A drone's nose leg turns in a round housing that hangs in an 8 mm birch plywood floor. Its flange lies under the floor, and screws from above draw it up. In a landing the screws would sink into the wood; this piece prevents that. Datum: the leg's axis and the floor's upper face.

- The housing passes up through the floor with a diameter of 36 mm.
- Its flange is 58 mm across and 5 mm thick, with four M4 threads on a 47 mm circle.
- Screws: M4 × 16 button head, 7.6 mm across.
- Wheel drag of 180 N acts 300 mm below the floor, in any direction.
- Dust and damp. One for each aircraft, 12 a year.

The drag tilts the housing with 180 N × 0.3 m = 54 N m. The flange heels on its edge, about 46 mm from the far pair of screws, so each of these pulls with some 590 N. A bare M4 head would press on only 30 mm² of wood, or 20 MPa, enough to crush birch across its grain.

One ring under all four heads spreads the same pull over half its face, about 760 mm², which is 1.6 MPa. It is as wide as the flange, 58 mm, so the floor is gripped between equal faces. The 36.6 mm bore clears the housing.

A thickness of 3 mm bridges the space between the screws, and it leaves the 16 mm screws exactly the flange's 5 mm of thread. It is a flat piece, so it is laser-cut from 6061-T6 sheet, which doesn't rust. The holes are 4.5 mm.

The model, in CadQuery:

```python
"""Housing ring. Spreads the load of the housing's screws over the plywood."""

import cadquery as cq

HOUSING_D = 36
HOUSING_FLANGE = 58
HOUSING_PCD = 47
HOUSING_RING_T = 3

screw_holes = (
    cq.Workplane("XY")
    .polarArray(HOUSING_PCD / 2, 45, 360, 4)
    .circle(2.25)
    .extrude(HOUSING_RING_T)
)

result = (
    cq.Workplane("XY")
    .circle(HOUSING_FLANGE / 2)
    .circle(HOUSING_D / 2 + 0.3)
    .extrude(HOUSING_RING_T)
    .cut(screw_holes)
)
```
